Beside the slide of a wafer aligner lies an open recess. One piece must line it: it seats two position sensors and hides a vacuum tube. It is in plain view in a clean room.

Datum: chuck axis, recess floor; mm.
- Recess: x 69.5–182, y −39.5 to 46; from x 116 rearward only to y 21.5. Its corners are rounded to 4; the one at (69.5, 46) is cut away from 10 up. The deck's top is at 12.
- M3 threads in the floor: sensors (86,−9), (140,−22.5); cable ties (123,−25), (177,−25); free for this part (74,−12), (156,−24).
- The sensors' feet are 4 high, and vanes pass over them at 6.5.
- Tube Ø4, axis 6.5 up: along y 16 from x 173 to 118, then across to y 36 at x 59. Behind x 173 it climbs into the column.
- The slide passes at 13.
- Load: a finger's pressure. 300 a year.

Two heights are wanted, so the sheet is bent into a step. The low shelf lies on the floor under the sensors. At 1 mm thick it puts the top of their feet at 5 mm, 1.5 mm below the vanes. The raised side is flush with the deck at 12 mm and leaves 11 mm under it for the 4 mm tube.

The riser stands at y 10 to 11, 3 mm from the tube. The raised part widens to y 45.7 ahead of x 116, where the tube swings across, and narrows beside the rail. It stops at x 168, so that the tube can climb behind it.

Stainless 304, laser cut, takes both bends parallel and polishes for the visible face. Edges stay at least 0.3 mm off the recess walls. All six holes are 3.4 mm, so the sensor and tie screws also hold the sheet down. The wide roof is held along one side only and gives a little under a finger.

The part in build123d (millimetres):

```python
"""Recess cover. Its low shelf carries the size sensors; its raised side covers the vacuum tube. Origin: its front end, on the recess floor."""

from dataclasses import dataclass
from build123d import *

UP = (0, 0, 1)
HANGING = (Align.CENTER, Align.CENTER, Align.MAX)
PITCH = {2: 0.4, 2.5: 0.45, 3: 0.5, 4: 0.7, 5: 0.8, 6: 1}
CLEAR = {2: 2.4, 2.5: 2.9, 3: 3.4, 4: 4.5}
CORNER_R = 4  # the roof's outer corner by the rail
SHEET = 1
BEND_R = 1


@dataclass
class Holes:
    """A pattern of like holes: their mouths, the way out of them, and how they are finished."""

    name: str
    spots: list
    out: tuple
    d: float
    depth: float
    kind: str = "drill"  # drill, tap or ream
    blind: bool = False
    bore: tuple = (0, 0)  # counterbore: diameter, depth
    sink: float = 0  # countersink: diameter

    @property
    def core(self):
        return round({"drill": self.d, "tap": self.d - PITCH.get(self.d, 0), "ream": round(self.d, 1) - 0.2}[self.kind], 2)

    @property
    def core_depth(self):
        return self.depth + self.blind * {"drill": 0, "tap": 2 * PITCH.get(self.d, 0), "ream": 0.6}[self.kind]


def level(points, z):
    return [(x, y, z) for x, y in points]


def shifted(points, dx, dy=0):
    return [(x + dx, y + dy) for x, y in points]


SEAM = 19
DECK_T = 8
DECK_TOP = SEAM + DECK_T
RECESS_X = (69.5, 182)
RECESS_Y = (-39.5, 46)
RECESS_FLOOR = 15
RAIL_SLOT_X, RAIL_SLOT_Y = (116, 207.5), (21.5, 50.5)
COVER_PLAY = 0.3
SIZE_SENSORS = [(86, -9), (140, -22.5)]  # 200 mm, 300 mm
TIES = [(123, -25), (177, -25)]
RECESS_SCREWS = [(74, -12), (156, -24)]
RECESS_COVER_NEAR, RECESS_COVER_STEP, RECESS_COVER_STEP_END = -33, 10, 168


def mouth(spot, out):
    return Plane(origin=spot, z_dir=out).location


def cut_holes(table):
    for h in table.values():
        with Locations(*[mouth(spot, h.out) for spot in h.spots]):
            Cylinder(h.d / 2, h.depth, align=HANGING, mode=Mode.SUBTRACT)
            if h.core_depth > h.depth:
                Cylinder(h.core / 2, h.core_depth, align=HANGING, mode=Mode.SUBTRACT)
            if h.bore[0]:
                Cylinder(h.bore[0] / 2, h.bore[1], align=HANGING, mode=Mode.SUBTRACT)
            if h.sink:
                Cone(h.d / 2, h.sink / 2, (h.sink - h.d) / 2, align=HANGING, mode=Mode.SUBTRACT)


def pierce(spots, out, d, depth=SHEET):
    cut_holes({"": Holes("", spots, out, d, depth)})


def block(xs, ys, zs, mode=Mode.ADD):
    with Locations((sum(xs) / 2, sum(ys) / 2, sum(zs) / 2)):
        Box(abs(xs[1] - xs[0]), abs(ys[1] - ys[0]), abs(zs[1] - zs[0]), mode=mode)


def slab(sketch, z0, z1, mode=Mode.ADD, plane=Plane.XY):
    extrude(plane.offset(z0) * sketch, amount=z1 - z0, dir=plane.z_dir, mode=mode)


def outline(points, radius=0):
    """A polygon with rounded corners; a third figure gives a corner its own radius."""
    with BuildSketch() as sketch:
        Polygon(*[p[:2] for p in points], align=None)
        for x, y, *own in points:
            if r := own[0] if own else radius:
                fillet(sketch.vertices().sort_by_distance((x, y, 0))[0], r)
    return sketch.sketch


def strip(path, t=SHEET, radii=None):
    """The section of a sheet with square bends; the metal lies left of the path."""
    ways = [(Vector(b) - Vector(a)).normalized() for a, b in zip(path, path[1:])]
    lefts = [Vector(-w.Y, w.X) * t for w in ways]
    one, other = [(*path[0], 0)], [(*tuple(Vector(path[0]) + lefts[0])[:2], 0)]
    for k, r in enumerate(radii or [BEND_R] * (len(path) - 2)):
        turns_left = ways[k].cross(ways[k + 1]).Z > 0
        one.append((*path[k + 1], r + t * turns_left))
        other.append((*tuple(Vector(path[k + 1]) + lefts[k] + lefts[k + 1])[:2], r + t * (not turns_left)))
    return outline([*one, (*path[-1], 0), (*tuple(Vector(path[-1]) + lefts[-1])[:2], 0), *other[::-1]])


length, rise = RECESS_X[1] - RECESS_X[0] - 2 * COVER_PLAY, DECK_TOP - RECESS_FLOOR
x0, far = RECESS_X[0] + COVER_PLAY, RECESS_Y[1] - COVER_PLAY
with BuildPart() as cover:
    slab(strip([(RECESS_COVER_NEAR, 0), (RECESS_COVER_STEP + SHEET, 0), (RECESS_COVER_STEP + SHEET, rise - SHEET), (RAIL_SLOT_Y[0] - COVER_PLAY, rise - SHEET)]), 0, RECESS_COVER_STEP_END - x0, plane=Plane.YZ)
    wide = RAIL_SLOT_X[0] - COVER_PLAY - x0
    slab(outline([(0, RECESS_COVER_STEP + 3), (wide, RECESS_COVER_STEP + 3), (wide, far, CORNER_R), (0, far)]), rise - SHEET, rise)
    block((0, length), (RECESS_COVER_NEAR, RECESS_COVER_STEP - 4), (0, SHEET))
    pierce(level(shifted(SIZE_SENSORS + TIES + RECESS_SCREWS, -x0), SHEET), UP, CLEAR[3])

result = cover.part
```
